Design the rear housing of a rover's gripper: it covers the motor, keeps out seawater at 0.3 MPa, and is where the whole arm is held.

Measure back from its open end, which meets a 28 mm shoulder on the gripper's barrel. The barrel enters with a 25.32 mm pilot for 11.6 mm, then a 23.92 mm spigot whose O-ring, of 1.5 mm cord, lies 16 to 18 mm in and needs a 24 mm bore. Four M3 threads in the pilot stand 9 mm in, at right angles. The motor is 22 mm across and ends 82 mm in; its plug stands out 7 mm more, and the wires need a loop of about 15 mm behind that.

A clamp of 30 mm bore grips the outside from 67 to 99 mm. The lead leaves by an M10 x 1 penetrator at the rear, and a small zinc anode needs an M3 thread. At the joint with the barrel expect 11 N·m of bending. We make 20 a year, and the motor's wires must not be twisted in assembly.

The clamp asks for 30 mm outside, which is a stock size of bright 6061 bar. So I leave the outside as it comes and only drill and bore the inside, to a total length of 118 mm.

A screwed joint would twist the wires, so the can is pushed on straight and held by four radial M3 screws. They pass the 25.4 mm mouth, outside the seal. A 20° ramp leads the O-ring from there into its 24 mm bore, which ends where a 22.5 mm bore takes over for the motor.

The bore stops 106 mm in. That leaves 17 mm behind the motor's plug for the loop. The rear floor is 12 mm thick: the penetrator's thread runs through its middle, and the anode's M3 thread enters from the side, blind.

The thinnest wall is 2.3 mm, at the screws. There 11 N·m gives about 10 MPa. Under the clamp the wall is 3.75 mm, so it does not squeeze the motor's room.

The part in CadQuery (millimetres):

```python
"""Gripper can. It lies along z, with its open end at z = 52 and its rear face at z = -66; so what lies d behind the open end is at z = 52 - d."""

import math
import cadquery as cq

EDGE = 0.5  # lead-in on turned edges
LEAD_IN = 20  # slope of the ramp that takes an O-ring into its bore
PITCH = {3: 0.5}
CLEAR = {3: 3.4}
PORT = 10  # M10 x 1 port of a penetrator, connector or plug


def ramp(mouth, bore):
    """The length of the lead-in from a mouth, which an O-ring passes unsqueezed, to the bore in which it seals."""
    return round((mouth - bore) / 2 / math.tan(math.radians(LEAD_IN)), 1)


ARM_ROLL = 55
CAN_D = 30
CAN_FROM = -66
CAN_END = 52
GRIP_FACE = 30
CAN_SEAT, CAN_MOUTH, CAN_PILOT, CAN_SCREW_AT, CAN_WALL = 24, 25.4, 40.4, 43, 12
CAN_BORE = [
    (0, CAN_FROM + CAN_WALL),
    (22.5 / 2, CAN_FROM + CAN_WALL),
    (22.5 / 2, GRIP_FACE - 1 - EDGE),
    (22.5 / 2 + EDGE, GRIP_FACE - 1),
    (CAN_SEAT / 2, GRIP_FACE - 1),
    (CAN_SEAT / 2, CAN_PILOT - ramp(CAN_MOUTH, CAN_SEAT)),
    (CAN_MOUTH / 2, CAN_PILOT),
    (CAN_MOUTH / 2, CAN_END - EDGE),
    (CAN_MOUTH / 2 + EDGE, CAN_END),
    (0, CAN_END),
]

bore = cq.Workplane("XZ").polyline(CAN_BORE).close().revolve(360, (0, 0, 0), (0, 1, 0))

can = (
    cq.Workplane("XY", origin=(0, 0, CAN_FROM))
    .circle(CAN_D / 2)
    .extrude(CAN_END - CAN_FROM)
    .faces("<Z or >Z")
    .chamfer(EDGE)
    .cut(bore)
    .faces("<Z")
    .workplane(origin=(0, 0, CAN_FROM))
    .hole(PORT, CAN_WALL + 2)
)

# four radial screw holes near the open end
for plane in ("XZ", "YZ"):
    screws = cq.Workplane(plane, origin=(0, 0, CAN_SCREW_AT)).circle(CLEAR[3] / 2).extrude(CAN_D, both=True)
    can = can.cut(screws)

# M3 anode thread, 6 deep, drilled two pitches deeper
drill = 3 - PITCH[3]
thread_end = CAN_D / 2 - 6
drill_end = thread_end - 2 * PITCH[3]
anode = (
    cq.Workplane("XZ", origin=(0, 0, CAN_FROM + CAN_WALL / 2))
    .polyline([
        (CAN_D / 2 + 1, 0),
        (CAN_D / 2 + 1, 3 / 2),
        (thread_end, 3 / 2),
        (thread_end, drill / 2),
        (drill_end, drill / 2),
        (drill_end - drill / 2 / math.tan(math.radians(59)), 0),
    ])
    .close()
    .revolve(360, (0, 0, 0), (1, 0, 0))
    .rotate((0, 0, 0), (0, 0, 1), 90 - ARM_ROLL)
)

result = can.cut(anode)
```
